When a robot finger bends at the knuckle, this link makes its middle joint bend too. It ties the heel of the finger's middle bone to a fixed pin in front of the palm.

Use the heel pin as origin, x toward the fixed pin at (27, 0), y away from the palm's edge.
- Pins: brass bushes 2.97 mm in diameter; the link has 1.6 mm between clamped faces.
- Finger straight: the corners of the palm's top edge lie at (16.2, -2.9) and (19, -0.8), in the link's plane.
- Finger closed: a screw head 7 mm in diameter, also in that plane, is centred at (7.3, 5.7).

The link must clear both. It carries 10 N, pull or push, when the finger is blocked. Every hand has four, so 4,000 a year, with no tooling budget.

A straight bar 3.8 mm wide would cut 1.1 mm into the palm's corner with the finger straight, and pass the screw head by only 0.3 mm with it closed. So the link bends twice. Near the heel it dips 4.9 mm away from the screw head; near the fixed pin it rises 3.2 mm over the palm's edge, which it clears by 0.9 mm.

The dip costs bending: 10 x 4.9 = 49 N mm on a section of 1.5 x 3.8²/6 = 3.6 mm³ gives 14 MPa, plus 2 MPa direct. Stainless steel 304 takes this at 1.5 mm thickness, which leaves 0.05 mm free on each face of the 1.6 mm gap.

I cut the profile by laser and ream both eyes to 3 mm in a jig, because their 27 mm spacing sets the finger's motion. Each eye has 1.1 mm of wall. Tumbling takes off the burrs that pupils would feel.

The model, in OpenSCAD:

```openscad
// S-link.

$fn = 96;

LINK_T = 1.5;
LINK_HOLE = 3;
S_LINK_L = 27;
S_BENDS = [[8.4, 0.9, 5.8], [20.4, -3, 6.2]];  // centres and radii along the link, from its heel end
S_LINK_W = 3.8;
LINK_EYE_R = 2.6;

// An angle brought into 0 to 360.
function positive(angle) = angle - 360 * floor(angle / 360);

// The direction from the centres of circles a and b to the line that touches both.
function normal(a, b) =
    atan2(b[1] - a[1], b[0] - a[0])
    - acos((a[2] - b[2]) / norm([b[0] - a[0], b[1] - a[1]]));

// An outline that runs counter-clockwise round circles [x, y, radius]; a negative radius makes a hollow.
function wrap(circles) =
    let (n = len(circles))
    [for (i = [0:n - 1])
        let (
            c = circles[i],
            come = normal(circles[(i + n - 1) % n], c),
            go = normal(c, circles[(i + 1) % n]),
            turn = c[2] > 0 ? positive(go - come) : -positive(come - go),
            steps = max(1, ceil(abs(turn) * $fn / 360))
        )
        for (k = [0:steps])
            let (angle = come + turn * k / steps)
            [c[0] + c[2] * cos(angle), c[1] + c[2] * sin(angle)]
    ];

module link_holes(length) {
    for (x = [0, length])
        translate([x, 0])
            circle(d = LINK_HOLE);
}

// A link along x from the heel to the anchor; way is 1 if its first bend turns left.
module s_link(length, width, bends, way) {
    half = width / 2;
    b1 = bends[0];
    b2 = bends[1];

    linear_extrude(LINK_T)
        difference() {
            polygon(wrap([
                [0, 0, LINK_EYE_R],
                [b1[0], b1[1], way * b1[2] + half],
                [b2[0], b2[1], -way * b2[2] + half],
                [length, 0, LINK_EYE_R],
                [b2[0], b2[1], way * b2[2] + half],
                [b1[0], b1[1], -way * b1[2] + half]
            ]));
            link_holes(length);
        }
}

s_link(S_LINK_L, S_LINK_W, S_BENDS, 1);
```
